The control box of our welding carriage still lacks its floor and front wall. The rest is a U-shaped shell, 1.5 thick and 147 wide inside. Its back wall's inner face is at y = 50.5, its inside corners have a 1.5 radius, and its sides end at y = -52. Datum is the middle of the box's underside, y to the back.

The floor lies on an aluminium deck with tapped M4 holes at x = -48 and 60, y = -37 and 1. A drive motor comes up through the deck and must lift out: keep x = -38.4 to 33 and y = -38.3 to 5.1 open. A circuit board's underside is 8 up, on posts at x = -57.5, 0 and 57.5, y = 11.5 and 44.5. The 1.5 mm panel has its upper face 114 up and covers the front wall. The box bears a 1 kg battery on its back. Yearly need: 300.

Floor and front wall come from one blank of 1.5 mm DC01 with a single bend, so the box has no seam along its lower front edge. The L is 147 wide and fills the shell, ready to be welded along the corners. Its two rear corners are rounded to 1.5 to go into the shell's bends.

The front wall ends 112.5 up, and the panel lies on its edge.

The motor's window is 71.4 x 43.4 and takes much of the floor. The four 4.5 holes for the deck screws lie on both sides of it, so the floor is clamped where it has been weakened. A 4.3 mm strip remains between the window and the nearest post hole. The six post holes are 4.2 wide, for pressed-in standoffs, which leave the underside flat on the deck.

The part in build123d (millimetres):

```python
"""Box tray."""

from math import radians, tan
from build123d import *

BOTH = (-1, 1)
CLEAR = {2.5: 2.9, 3: 3.4, 4: 4.5, 5: 5.5, 6: 6.6, 8: 8.5, 10: 10.5}
drill_point = 140
axle_y = 72.4
motor_opening_x = (-44.4, 27)
housing_w = 42
motor_opening = (*motor_opening_x, *(axle_y + s * (housing_w / 2 + 0.7) for s in BOTH))  # the drive lifts out through the box
box_w = 150
box_l = 104
box_h = 114
box_t = 1.5
box_x = -6
box_y = 89
panel_t = 1.5
BOX_SCREWS = [(sx * 54, y) for sx in BOTH for y in (52, 90)]  # clear of the main board
main_board = (124, 42)
main_board_y = 28
MAIN_BOARD_HOLES = [(k * (main_board[0] / 2 - 4.5), s * (main_board[1] / 2 - 4.5)) for k in (-1, 0, 1) for s in BOTH]


class Turned(BasePartObject):
    """An outline of (radius, z) corners, revolved about z."""

    def __init__(self, corners, mode=Mode.ADD):
        outline = Wire.make_polygon([(r, 0, z) for r, z in corners])
        super().__init__(Solid.revolve(Face(outline), 360, Axis.Z), mode=mode)


def point_depth(d):
    return d / 2 / tan(radians(drill_point / 2))


class Drilled(Turned):
    """A hole below the face: blind ones end in the drill's point."""

    def __init__(self, d, depth, blind=False):
        super().__init__([(0, 0), (d / 2, 0), (d / 2, -depth), (0, -depth - blind * point_depth(d))], Mode.SUBTRACT)


def bent_section(corners, t, r):
    """Sheet of thickness t along a centre line with square corners, bent to the inside radius r."""
    with BuildSketch() as section:
        with BuildLine():
            middle = FilletPolyline(*corners, radius=r + t / 2)
        add(Face(Wire(middle.edges()).offset_2d(t / 2)))
        for end, inner in ((corners[0], corners[1]), (corners[-1], corners[-2])):
            out = (Vector(end) - Vector(inner)).normalized()
            with Locations(Vector(end) + out * t):
                Rectangle(2 * t, 2 * t, mode=Mode.SUBTRACT)
    return section.sketch


opening_r = 1


def motor_window(x=0, y=0):
    x0, x1, y0, y1 = motor_opening
    with BuildSketch() as window:
        with Locations(((x0 + x1) / 2 - x, (y0 + y1) / 2 - y)):
            RectangleRounded(x1 - x0, y1 - y0, opening_r)
    return window.sketch


TRAY_LINE = [(-(box_l - box_t) / 2, box_h - panel_t), (-(box_l - box_t) / 2, box_t / 2), (box_l / 2 - box_t, box_t / 2)]
standoff_hole = 4.2

with BuildPart() as tray:
    extrude(Plane.YZ * bent_section(TRAY_LINE, box_t, box_t), box_w / 2 - box_t, both=True)
    fillet(tray.edges().filter_by(Axis.Z).group_by(Axis.Y)[-1], box_t)
    extrude(motor_window(box_x, box_y), box_t, mode=Mode.SUBTRACT)
    with Locations(*[(x - box_x, y - box_y, box_t) for x, y in BOX_SCREWS]):
        Drilled(CLEAR[4], box_t)
    with Locations(*[(x, main_board_y + y, box_t) for x, y in MAIN_BOARD_HOLES]):
        Drilled(standoff_hole, box_t)

result = tray.part
```
